- Two of these a year form the column of a tabletop machine, 62 mm apart between axes.
- Heights are from the foot, which stands on a 30 mm wide slotted cross rail that takes an M8 screw head in its groove.
- Front: a cover with M5 fixings at 18, 182 and 346 mm; an arm bracket's M5 at 378 mm; a 30 mm square arm butting at 420 to 450 mm.
- Rear: a cabinet on M5 studs at 127 and 264 mm; on the left upright, a sign's M5 screws at 405 and 435 mm.
- Outer side: a foot gusset's M5 at 42 mm.
- Inner side: spacers tapped M4, at 318 and 435 mm.
- Load on each: 1.9 N m forwards from the arm, and half of a 46 N cabinet centred 75 mm behind the rear face.
- Hall use, within reach of visitors.

Fixings on all four sides decide the stock: 30 mm slotted profile in 6063-T6 takes M5 nuts in every groove, so only the spacers need drilled holes. Bending doesn't matter. The cabinet gives the most, 23 N × 90 mm = 2.1 N m, and on a section modulus of about 1,950 mm³ that is 1 MPa.

I saw it to 450 mm, level with the arm's top. Two 4.5 mm holes run from side to side at 318 and 435 mm, for the M4 screws that draw the uprights onto their spacers.

The foot's 6.8 mm core is tapped M8, 24 mm deep. An end screw there holds the upright down with its head hidden in the cross rail's groove. The top stays plain. The piece is symmetrical, so one drawing serves left and right.

CAD program (build123d, mm):

```python
"""Upright."""

from build123d import *

CLEAR = {2: 2.2, 3: 3.4, 4: 4.5, 5: 5.5}  # clearance holes, ISO 273
PROFILE = 30
PROFILE_R = 2
GROOVE_MOUTH = 8.2
GROOVE_LIP = 2.1
GROOVE_W = 16.5
GROOVE_SIDE = 5  # depth at which the groove's sides turn in at 45 degrees
GROOVE_DEPTH = 9
CORE_D = 6.8
CORNER_HOLE_D = 4.2
CORNER_HOLE_PITCH = 23
FOOT_H = 2
BASE_TOP = FOOT_H + PROFILE
CORE_THREAD, CORE_THREAD_L = 8, 24  # for an end screw, whose head lies in the other profile's groove
UPRIGHT_L = 450
ARM_TOP = BASE_TOP + UPRIGHT_L
HEAD_Z = ARM_TOP - PROFILE / 2
SPACER_Z = (350, HEAD_Z)
X = Vector(1, 0, 0)
Z = Vector(0, 0, 1)


def at(origin, z_dir=Z, x_dir=None):
    """A place whose z, and x if it matters, point the given ways."""
    return Plane(origin=origin, x_dir=x_dir, z_dir=z_dir).location


def profile_section():
    face = PROFILE / 2
    floor = GROOVE_W / 2 - (GROOVE_DEPTH - GROOVE_SIDE)
    half = [(face, GROOVE_MOUTH / 2), (face - GROOVE_LIP, GROOVE_MOUTH / 2), (face - GROOVE_LIP, GROOVE_W / 2), (face - GROOVE_SIDE, GROOVE_W / 2), (face - GROOVE_DEPTH, floor)]
    with BuildSketch() as section:
        RectangleRounded(PROFILE, PROFILE, PROFILE_R)
        with PolarLocations(0, 4):
            Polygon(*half, *[(x, -y) for x, y in reversed(half)], align=None, mode=Mode.SUBTRACT)
        Circle(CORE_D / 2, mode=Mode.SUBTRACT)
        with GridLocations(CORNER_HOLE_PITCH, CORNER_HOLE_PITCH, 2, 2):
            Circle(CORNER_HOLE_D / 2, mode=Mode.SUBTRACT)
    return section.sketch


length = UPRIGHT_L
cross_holes = [z - BASE_TOP for z in SPACER_Z]
hole_d = CLEAR[4]
tapped_ends = (0,)

with BuildPart() as rail:
    extrude(profile_section(), amount=length)
    for z in cross_holes:
        with Locations(at((0, 0, z), X)):
            Hole(hole_d / 2)
    for z in tapped_ends:
        with Locations(at((0, 0, z), Z if z else -Z)):
            Hole(CORE_THREAD / 2, CORE_THREAD_L)

result = rail.part
```
